Hold a NEMA 17 stepper (42 x 42 x 40 mm, four M3 on a 31 mm square, 22 mm pilot) upright over a mounting plate, shaft upward and its face 44 mm above the plate, in the belt drive of a laboratory carousel. M4 screws come up from below through slots in the plate at (±12, ±40) from the motor's axis; with these slackened the motor slides 3 mm either way along x to tension the belt, and nobody can reach the upper side then. The belt pulls along x, 60 mm above the plate, with 43 N at peak torque on top of its pretension. Yearly need: 1,500.

The motor hangs by its face, so the bracket is a hat: a top over the motor, two legs beside it and two feet. It is 2 mm stainless 304, laser-cut and bent four times.

The legs stand at y ±27, their 46 mm width in line with the belt. The pull at 60 mm height, 43 x 0.06 = 2.6 N m plus the pretension, therefore bends them edgewise, where sheet is stiff. Turned by 90 degrees, the same legs would flex like springs and slacken the belt.

54 mm between the legs leaves 6 mm on each side of the motor, and 4 mm stay free under it. The top has a 22.3 mm hole for the pilot and four 3.4 mm holes. The feet have press nuts at the four screw places, so the belt can be set from below without a spanner inside.

The model, in build123d:

```python
"""Motor bracket. The motor hangs under its top; clinch nuts in its feet take the tension screws."""

from build123d import *

CLEAR = {3: 3.4, 4: 4.5, 5: 5.5}
CLINCH_HOLE = 5.4


def corners(x, y, about=(0, 0)):
    return [(about[0] + i * x, about[1] + j * y) for j in (-1, 1) for i in (-1, 1)]


BASE_Z = 12
MOTOR_PILOT = 22
MOTOR_HOLES = corners(15.5, 15.5)
RACK_MOTOR_Z = 56
HAT_W = 46
HAT_IN = 27
HAT_OUT = 48
HAT_T = 2
HAT_NUTS = corners(12, 40)


def circles(places, d, z=0):
    with BuildSketch(Plane.XY.offset(z)) as sketch:
        with Locations(*places):
            Circle(d / 2)
    return sketch.sketch


def near(shapes, *points):
    return [min(shapes, key=lambda s: (s.center() - Vector(p)).length) for p in points]


HAT_H = RACK_MOTOR_Z - BASE_Z

t, out = HAT_T, HAT_IN + HAT_T
half = [(HAT_IN, HAT_H), (HAT_IN, 0), (HAT_OUT, 0), (HAT_OUT, t), (out, t), (out, HAT_H + t)]
with BuildPart() as bracket:
    with BuildSketch(Plane.YZ) as section:
        Polygon(*half, *[(-y, z) for y, z in reversed(half)], align=None)
        for side in (-1, 1):
            fillet(near(section.vertices(), (side * HAT_IN, 0), (side * out, HAT_H + t)), 2 * t)
            fillet(near(section.vertices(), (side * HAT_IN, HAT_H), (side * out, t)), t)
    extrude(amount=HAT_W / 2, both=True)
    extrude(circles(HAT_NUTS, CLINCH_HOLE), t, mode=Mode.SUBTRACT)
    extrude(circles([(0, 0)], MOTOR_PILOT + 0.3, HAT_H), t, mode=Mode.SUBTRACT)
    extrude(circles(MOTOR_HOLES, CLEAR[3], HAT_H), t, mode=Mode.SUBTRACT)

result = bracket.part
```
